- Main frame of a 61 kg indoor robot; 200 a year. Datum: x centreline, y rear, z floor.
- Drive units: flanges at x ±200, axle y 572, z 125. Bodies 60 square pass inward; brake arm 10 wide, 60 up. Four M6 at ±41 (y), ±15 (z). 40 N m each.
- Battery 250 wide, 68 high, y 208–533, underside z 73, leaves rearward. M5: x ±140, y 312, 348, 462, 498; x ±30, y 187, 556.
- Deck underside z 236, x ±176: M5 at y 271, 377, 540, 705; M6 at y 66, 142.
- Castors swivel at x ±165, y 104, sweeping 102. Their beam, x ±215, top z 184, pivots at z 178 and needs stops at ±3°.
- Inner walls, M5: y 376, z 120, 200; y 725, z 98, 134.
- Outside, M4: y 224, 320, z 204; y 25, 39, 726, 740, z 164. Controls up to 14 across, and their cables, reach in at y 246, 298, z 204.
- Floor electrics, M4: x ±44, ±152, y 647, 697; x 0, y 609, 663. Two M3: (−9, 690), (9, 710).

Wheels, battery and deck all need fixed places relative to each other, so I fold one U-shaped tub with inward top flanges. Welding separate sides could pull the wheel seats out of line. At 200 a year, laser cutting and four bends need no special tool.

The sheet is 4.76 mm 5052 aluminium, which bends at a 6 mm inside radius and is thick enough for pressed-in nuts and short M4 threads. The 36 mm flanges carry the deck screws.

Behind y 296 the sides are cut up to z 194.5 over the castor beam. The rails left there are 41.5 mm deep, and the beam's ends meet them at 3°. Between the castors the floor runs on as a tongue, 260 mm wide and then 110, which supports the battery but stays outside the castors' sweep.

Each side has a 61 mm square opening for the drive, with a slot above it so that the brake arm passes too.

The model, in CadQuery:

```python
"""Chassis tub."""

import math
import cadquery as cq

AXLE_Y, AXLE_Z = 572, 125
CASTOR_Y = 104
MAST_Y = 324
BODY_L = 765
REAR_SKIRT_Z = 144
END_DRAFT = 3
LOWER_WALL = 3.14
SHELL_SCREW_V = 21
PORT_Y = 272
PORT_Z = 204
PORT_PITCH = 52
PORT_SCREW_PITCH = 96
HEAVY = 4.76
HEAVY_R = 6
TUB_X, TUB_Z, TUB_TOP, TUB_FLANGE, TUB_REAR, TUB_FRONT, FLOOR_REAR = 200, 68, 236, 36, 16, 749, 296
FLOOR_Z = TUB_Z + HEAVY
DECK_REAR, DECK_FRONT, DECK_SCREW_X, DECK_SCREW_YS = 45, 722, 176, (540, 705)
BULKHEAD_Y = 400
CROSS_SCREW = 24
BULKHEAD_SCREW_ZS, FRONT_SCREW_ZS = (120, 200), (98, 134)
BRACKET_SCREWS = (21, 35)
BEAM_W = 107.5
RAIL_Z = 194.5  # the castor beam's ends meet the rails at 3 degrees
HANGER_PITCH = (100, 76)
BATTERY_L = 325
BATTERY_REAR = 208
TONGUE_W = 260
TONGUE_Y = 205
TONGUE_TIP_W = 110
TONGUE_TIP_Y = 176
STRAP_YS = (330, 480)
STRAP_SCREW_X = 140
STRAP_PITCH = 36
PAD_GAP = 2
STOP_PITCH = 60
STOP_SCREW = 21
DRIVER = ((98, 672), (118, 76, 34), (108, 50))
CONTACTOR_Y = 636
CONTACTOR_PITCH = 54
RESISTOR_Y, RESISTOR_PITCH = 700, (18.3, 19.8)
MOTOR_W = 60
LEVER_W = 10
LEVER_R = 55
HOUSING_PITCH = (82, 30)
COLUMN_FOOT_PITCH = (130, 106)
CLEARANCE = {3: 3.4, 4: 4.5, 5: 5.5, 6: 6.6, 8: 9}
CLINCH = {4: (5.4, 7.9, 2), 5: (6.4, 8.7, 2), 6: (8.7, 11, 4)}  # shank, body, high
SIDES = (-1, 1)


def cos(degrees):
    return math.cos(math.radians(degrees))


def sin(degrees):
    return math.sin(math.radians(degrees))


def grid(pitch, centre=(0, 0)):
    return [(centre[0] + i * pitch[0] / 2, centre[1] + j * pitch[1] / 2) for j in SIDES for i in SIDES]


def block(xs, ys, zs):
    return cq.Workplane(origin=(sum(xs) / 2, sum(ys) / 2, sum(zs) / 2)).box(xs[1] - xs[0], ys[1] - ys[0], zs[1] - zs[0])


def window(width, height, radius, at):
    """A rounded opening through both side walls, centred at (y, z)."""
    return cq.Workplane(origin=(0, *at)).box(2 * TUB_X, width, height).edges("|X").fillet(radius)


def wall_holes(points, d):
    """Holes through both side walls at points (y, z)."""
    return cq.Workplane("YZ", origin=(-TUB_X, 0, 0)).pushPoints(points).circle(d / 2).extrude(2 * TUB_X)


def sheet_holes(points, d, z):
    """Holes through the level sheet whose underside is at z."""
    return cq.Workplane("XY", origin=(0, 0, z)).pushPoints(points).circle(d / 2).extrude(HEAVY)


BATTERY_FRONT = BATTERY_REAR + BATTERY_L
DECK_SCREWS = [(s * DECK_SCREW_X, y) for s in SIDES for y in DECK_SCREW_YS]
MEMBER_SCREWS = grid((2 * DECK_SCREW_X, HANGER_PITCH[1]), (0, CASTOR_Y))
BEARER_SCREWS = grid((2 * DECK_SCREW_X, COLUMN_FOOT_PITCH[1]), (0, MAST_Y))
BULKHEAD_SCREWS = [(BULKHEAD_Y - CROSS_SCREW, z) for z in BULKHEAD_SCREW_ZS]
FRONT_SCREWS = [(TUB_FRONT - CROSS_SCREW, z) for z in FRONT_SCREW_ZS]
STRAP_SCREWS = [p for y in STRAP_YS for p in grid((2 * STRAP_SCREW_X, STRAP_PITCH), (0, y))]
STOP_SCREWS = [(s * STOP_PITCH / 2, y) for s in SIDES for y in (BATTERY_FRONT + PAD_GAP + STOP_SCREW, BATTERY_REAR - STOP_SCREW)]
PORT_SCREWS = [(PORT_Y + s * PORT_SCREW_PITCH / 2, PORT_Z) for s in SIDES]
DRIVER_SCREWS = [p for s in SIDES for p in grid(DRIVER[2], (s * DRIVER[0][0], DRIVER[0][1]))]
CONTACTOR_SCREWS = [(0, CONTACTOR_Y + s * CONTACTOR_PITCH / 2) for s in SIDES]
RESISTOR_SCREWS = grid(RESISTOR_PITCH, (0, RESISTOR_Y))[::3]
HOUSING_SCREWS = grid(HOUSING_PITCH, (AXLE_Y, AXLE_Z))

# the brackets stand square to the drafted end walls
BRACKET_HOLES = []
for screw in BRACKET_SCREWS:
    deep = LOWER_WALL + screw
    y = SHELL_SCREW_V * sin(END_DRAFT) + deep * cos(END_DRAFT)
    z = REAR_SKIRT_Z + SHELL_SCREW_V * cos(END_DRAFT) - deep * sin(END_DRAFT)
    BRACKET_HOLES += [(y, z), (BODY_L - y, z)]


def floor_tongue():
    """The floor runs on under the battery, between the castors' sweeps."""
    half = [(TONGUE_W / 2, FLOOR_REAR), (TONGUE_W / 2, TONGUE_Y), (TONGUE_TIP_W / 2, TONGUE_Y), (TONGUE_TIP_W / 2, TONGUE_TIP_Y)]
    return (
        cq.Workplane("XY", origin=(0, 0, TUB_Z))
        .polyline(half + [(-x, y) for x, y in half[::-1]])
        .close()
        .extrude(HEAVY)
        .edges("|Z")
        .edges("not >Y")
        .fillet(6)
    )


inner = TUB_X - TUB_FLANGE
across = (-TUB_X, TUB_X)
length = (TUB_REAR, TUB_FRONT)

# bent channel with inturned flanges
tub = (
    block(across, length, (TUB_Z, TUB_TOP))
    .edges("|Y")
    .fillet(HEAVY_R + HEAVY)
    .cut(block((-TUB_X + HEAVY, TUB_X - HEAVY), length, (FLOOR_Z, TUB_TOP - HEAVY)).edges("|Y").fillet(HEAVY_R))
    .cut(block((-inner, inner), length, (TUB_TOP - 2 * HEAVY, TUB_TOP)))
)

# rear cutaway over the castors, and the flanges' ends
hook_y, hook_z = CASTOR_Y - BEAM_W / 2 - 3, REAR_SKIRT_Z + 6
cutaway = (
    cq.Workplane("YZ", origin=(-TUB_X, 0, 0))
    .polyline([(0, 0), (FLOOR_REAR, 0), (FLOOR_REAR, TUB_Z + 24), (CASTOR_Y + BEAM_W / 2 + 10, RAIL_Z), (hook_y, RAIL_Z), (hook_y, hook_z), (0, hook_z)])
    .close()
    .extrude(2 * TUB_X)
)
tub = tub.cut(cutaway)
for ys in ((0, DECK_REAR), (DECK_FRONT, BODY_L)):
    tub = tub.cut(block(across, ys, (TUB_TOP - 16, TUB_TOP)))
tub = tub.union(floor_tongue())

# side openings
tub = (
    tub.cut(window(MOTOR_W + 1, MOTOR_W + 1, 4, (AXLE_Y, AXLE_Z)))
    .cut(window(LEVER_W + 4, LEVER_R + 7, 4, (AXLE_Y, AXLE_Z + (LEVER_R + 7) / 2)))
    .cut(window(PORT_PITCH + 24, 22, 10, (PORT_Y, PORT_Z)))
    .cut(window(90, 60, 20, (BULKHEAD_Y + 60, 165)))
)

# screw holes in the side walls, the flanges and the floor
tub = (
    tub.cut(wall_holes(HOUSING_SCREWS, CLINCH[6][0]))
    .cut(wall_holes(BULKHEAD_SCREWS + FRONT_SCREWS, CLEARANCE[5]))
    .cut(wall_holes(PORT_SCREWS + BRACKET_HOLES, 4))
    .cut(sheet_holes(DECK_SCREWS + BEARER_SCREWS, CLINCH[5][0], TUB_TOP - HEAVY))
    .cut(sheet_holes(MEMBER_SCREWS, CLEARANCE[6], TUB_TOP - HEAVY))
    .cut(sheet_holes(STRAP_SCREWS + STOP_SCREWS, CLINCH[5][0], TUB_Z))
    .cut(sheet_holes(DRIVER_SCREWS + CONTACTOR_SCREWS, 4, TUB_Z))
    .cut(sheet_holes(RESISTOR_SCREWS, 3, TUB_Z))
)

result = tub
```
